- Holds and seals a signal cable where it leaves the top of a motor's encoder cover.
- Datum: the level of the motor's top face, z = 0, on the cable's axis; x along the motor, toward its shaft.
- Cover's top: flat, but cast with 1° of draft. It lies 0.14 mm below z = 0 at the cable and falls away from the shaft.
- Cable: 6.4 mm, leaving straight up.
- Rubber bush on the cable: a flat sheet 13.2 × 19.2 × 0.9 mm, with a cone on it from 9.8 mm at the bottom to 8.2 mm, 6.1 mm high. Both need squeezing.
- Two M2 × 10 screws with captive washers at y = ±7.6, in blind threads 4.1 mm deep; washers and head are 2.1 mm high together.
- Nothing but the cable may stand more than 15 mm above the cover.
- Hosed down, 40 °C rooms; the cable may be tugged with 50 N. 20,000 a year.

One piece has to press the bush down and inward at once, so it is a block with a conical hole. It is moulded in glass-filled PBT, which keeps its shape under the screws and does not rust.

Screwed down to z = 0.6, the foot stands 0.74 mm above the cover at the cable and squeezes the 0.9 mm sheet there by 0.16 mm, about a sixth. Held level, it would squeeze the sheet by 0.28 mm at the front and 0.05 mm at the rear, but it can tip by 1° on its two screws and even this out. It has no hard stop, so the screws' torque decides the squeeze. The cone is about 0.1 mm tighter than the rubber all round and drives it onto the cable. Above it the hole flares by only about 5°, from 6.6 to 6.9 mm, and a cable bent further aside would lie on a sharp edge at its mouth. The mouth is therefore rounded with a 1 mm radius, which opens it to 8.8 mm at the top.

The block is 14 × 20 mm and its top lies at z = 8.5 mm, 8.6 mm above the cover. The screw seats lie at 6 mm, which puts the heads 0.4 mm below the top. The screws then reach 3.1 mm into the cover. Four holes cored from below keep the corners from sinking. Rubber friction alone resists the 50 N tug, so that is to be tested.

CAD program (FreeCAD, mm):

```python
"""Feedback clamp."""

import math
import FreeCAD as App
import Part
from FreeCAD import Vector

OUTLET_W, OUTLET_SCREW_Y, OUTLET_SEAL = 20, 7.6, 0.8
CLAMP_L = 14
CLAMP_H = 8.5
CLAMP_R = 3
CLAMP_SEAT, CLAMP_LEDGE, CLAMP_LEDGE_Y = 6, 4.4, 9.5
FEEDBACK_D = 6.4
CONE_D = 9.6
CONE_H = 6
MOUTH_R = 1  # where the cable bends aside


def drafted(long, wide, r, y, z0, z1, angle, end_r=0):
    """The rounded rectangle at z0, drawn out to z1, narrowing by the draft angle and rounded there by end_r."""
    inset = abs(z1 - z0) * math.tan(math.radians(angle))
    body = Part.makeLoft([
        rounded(long, wide, r, y, z0),
        rounded(long - 2 * inset, wide - 2 * inset, r - inset, y, z1),
    ], True, True)
    if end_r:
        end = [e for e in body.Edges if all(abs(v.Z - z1) < 1e-4 for v in e.Vertexes)]
        body = body.makeFillet(end_r, end)
    return body


def rounded(long, wide, r, y, z):
    dx, dy = long / 2 - r, wide / 2 - r
    corners = [(dx, dy), (-dx, dy), (-dx, -dy), (dx, -dy)]
    arcs = [
        Part.makeCircle(r, Vector(cx, y + cy, z), Vector(0, 0, 1), 90 * i, 90 * (i + 1))
        for i, (cx, cy) in enumerate(corners)
    ]
    edges = []
    for arc, following in zip(arcs, arcs[1:] + arcs[:1]):
        edges.append(arc)
        edges.append(Part.makeLine(arc.valueAt(arc.LastParameter), following.valueAt(following.FirstParameter)))
    return Part.Wire(edges)


CLAMP_FOOT = OUTLET_SEAL - 0.2


def clamp_cores():
    """The cone for the bush, and four corners cored from below."""
    cores = [Part.makeCone(CONE_D / 2 - 0.1, CONE_D / 2 - 0.8, CONE_H - CLAMP_FOOT, Vector(0, 0, CLAMP_FOOT))]
    for x in (-4.2, 4.2):
        for y in (-6.3, 6.3):
            cores.append(Part.makeCone(1.3, 1.1, 6, Vector(x, y, CLAMP_FOOT)))
    return [c.makeFillet(0.4, [e for e in c.Edges if e.CenterOfMass.z > CONE_H - 0.1]) for c in cores]


def make_feedback_clamp():
    """Its cone squeezes the bush onto the lead; z = 0 is the motor's top face."""
    clamp = drafted(CLAMP_L, OUTLET_W, CLAMP_R, 0, CLAMP_FOOT, CLAMP_H, 1, 1)
    for s in (-1, 1):
        clamp = clamp.cut(drafted(5, 8.6, 2.4, s * (OUTLET_SCREW_Y + 2), CLAMP_H, CLAMP_SEAT, 1, 0.3))
        clamp = clamp.cut(drafted(4.6, 3, 0.3, s * (CLAMP_LEDGE_Y + 1.5), CLAMP_SEAT, CLAMP_LEDGE, 1))
    for core in clamp_cores():
        clamp = clamp.cut(core)
    clamp = clamp.cut(Part.makeCone(FEEDBACK_D / 2 + 0.1, FEEDBACK_D / 2 + 0.3, CLAMP_H - CONE_H, Vector(0, 0, CONE_H)))
    clamp = clamp.removeSplitter()

    circles = [e for e in clamp.Edges if isinstance(e.Curve, Part.Circle) and e.isClosed()]
    clamp = clamp.makeFillet(MOUTH_R, [max(circles, key=lambda e: e.CenterOfMass.z)])

    for s in (-1, 1):
        clamp = clamp.cut(Part.makeCone(1.1, 1.2, CLAMP_SEAT - CLAMP_FOOT, Vector(0, s * OUTLET_SCREW_Y, CLAMP_FOOT)))
    return clamp


result = make_feedback_clamp()
Part.show(result)
```
